Job: hold the output shaft seal of a subsea joint, and clamp the outer ring of the output bearing behind it.

All stations run from the housing's front face. The housing is bored 42.5 mm to 3.7, then threaded M42 x 0.75 to 6.75. The bearing's front face is at 7.5; its outer ring is 41 mm outside, and its inner ring, inside about 32.5 mm, turns. The shaft's seal track is 28 mm and runs the whole length. The seal is 28 x 35 x 4.5, with its pressure side forward, and must be replaceable from the front. An output disc turns 0.5 mm ahead of the face, so nothing may stand proud.

Sea water reaches the front at 30 bar, and 45 in the proof test, and must not pass round the outside either. Tightening torque is about 20 Nm. Quantity: 300 a year.

One threaded ring can do both jobs in 7.5 mm of length. It is turned and threaded in 6061-T6, and hard anodised because its front is wet.

The outside has a land with a groove for a 1 mm O-ring, ahead of the M42 thread, so the thread stays dry. The rear face is recessed 0.3 mm inside 37 mm. It therefore presses only on the bearing's outer ring and clears the turning one.

The seal pocket is 35 mm across and 4.8 long. The floor behind it is 1.1 mm thick and reaches in 3.35 mm. As a plain cantilever it sees 6 x (3 x 3.35²/2) / 1.1² = 83 MPa at 30 bar, and 125 at proof. Its bore leaves a narrow gap round the 28 mm track, so the PTFE can't creep through.

A 36 mm mouth lets the seal pass the retaining ring's groove unscratched. Four notches on 36 mm take the spanner.

The part in CadQuery (millimetres):

```python
"""Seal holder. Screws into the housing and clamps the outer ring of the output bearing."""

import cadquery as cq

SLIP = 0.04
COAT = 0.04  # what hard anodising adds to a diameter
EDGE, LEAD = 0.2, 0.3  # broken edge, lead-in chamfer
PITCH = {2: 0.4, 2.5: 0.45, 3: 0.5, 8: 1, 11: 0.5, 25: 0.5, 42: 0.75}
HOLDER_RING = (40.5, 1)
GROOVE = {1: (0.75, 1.5), 1.5: (1.15, 2)}
FRONT_SEAL = (28, 35, 4.8)
SEAL_GAP = 0.25
FRONT_RETAINER = (32, 37, 0.65, 0.8)
HOLDER_L, HOLDER_M, HOLDER_LAND_D, HOLDER_LAND_L, HOLDER_GROOVE_Z = 7.5, 42, 42.5, 2.7, 0.6
HOLDER_RELIEF = 1.2
HOLDER_MOUTH_D = 36
HOLDER_MOUTH_L = 1.3
HOLDER_RECESS = 0.3
SPANNER_NOTCHES, NOTCH_D = (36, 4, 45), 3
ROLLER_SHOULDER_D = 37


def o_ring_groove(bore, ring, z):
    """Root diameter, start and width of the groove whose ring seals in that bore."""
    depth, width = GROOVE[ring[1]]
    return bore - 2 * depth, z, width


def retainer_groove(ring, z, side):
    """Diameter, start and width of a retaining ring's groove before (-1) or behind (1) that station."""
    return ring[1], z + min(side * ring[3], 0), ring[3]


TRACK_D = FRONT_SEAL[0]
WET_SLIP = SLIP + 2 * COAT
HOLDER_FLOOR = HOLDER_MOUTH_L + FRONT_SEAL[2]

land_d = HOLDER_LAND_D - WET_SLIP
thread_chamfer = PITCH[HOLDER_M]
relief_d = HOLDER_M - 1.6 * PITCH[HOLDER_M]
relief_end = HOLDER_LAND_L + HOLDER_RELIEF
bore_d = TRACK_D + SEAL_GAP + COAT
recess_z = HOLDER_L - HOLDER_RECESS
ring_d, ring_z, ring_w = o_ring_groove(HOLDER_LAND_D - 2 * COAT, HOLDER_RING, HOLDER_GROOVE_Z)
retainer_d, retainer_z, retainer_w = retainer_groove(FRONT_RETAINER, HOLDER_MOUTH_L, -1)

# Both sides of the section as (diameter, z) points
outside = [
    (land_d - 2 * EDGE, 0),
    (land_d, EDGE),
    (land_d, ring_z),
    (ring_d, ring_z),
    (ring_d, ring_z + ring_w),
    (land_d, ring_z + ring_w),
    (land_d, HOLDER_LAND_L),
    (relief_d, HOLDER_LAND_L),
    (relief_d, relief_end),
    (HOLDER_M, relief_end),
    (HOLDER_M, HOLDER_L - thread_chamfer),
    (HOLDER_M - 2 * thread_chamfer, HOLDER_L),
]
inside = [
    (HOLDER_MOUTH_D + 2 * LEAD, 0),
    (HOLDER_MOUTH_D, LEAD),
    (HOLDER_MOUTH_D, retainer_z),
    (retainer_d, retainer_z),
    (retainer_d, retainer_z + retainer_w),
    (FRONT_SEAL[1] + 2 * EDGE, HOLDER_MOUTH_L),
    (FRONT_SEAL[1], HOLDER_MOUTH_L + 2 * EDGE),
    (FRONT_SEAL[1], HOLDER_FLOOR),
    (bore_d, HOLDER_FLOOR),
    (bore_d, recess_z - LEAD),
    (bore_d + 2 * LEAD, recess_z),
    (ROLLER_SHOULDER_D, recess_z),
    (ROLLER_SHOULDER_D, HOLDER_L),
]

holder = (
    cq.Workplane("XZ")
    .polyline([(d / 2, z) for d, z in outside + inside[::-1]])
    .close()
    .revolve(360, (0, 0), (0, 1))
)

notch_circle_d, notch_count, notch_first = SPANNER_NOTCHES
notches = (
    cq.Workplane("XY")
    .polarArray(notch_circle_d / 2, notch_first, 360, notch_count)
    .circle(NOTCH_D / 2)
    .extrude(HOLDER_MOUTH_L - EDGE)
)

result = holder.cut(notches)
```
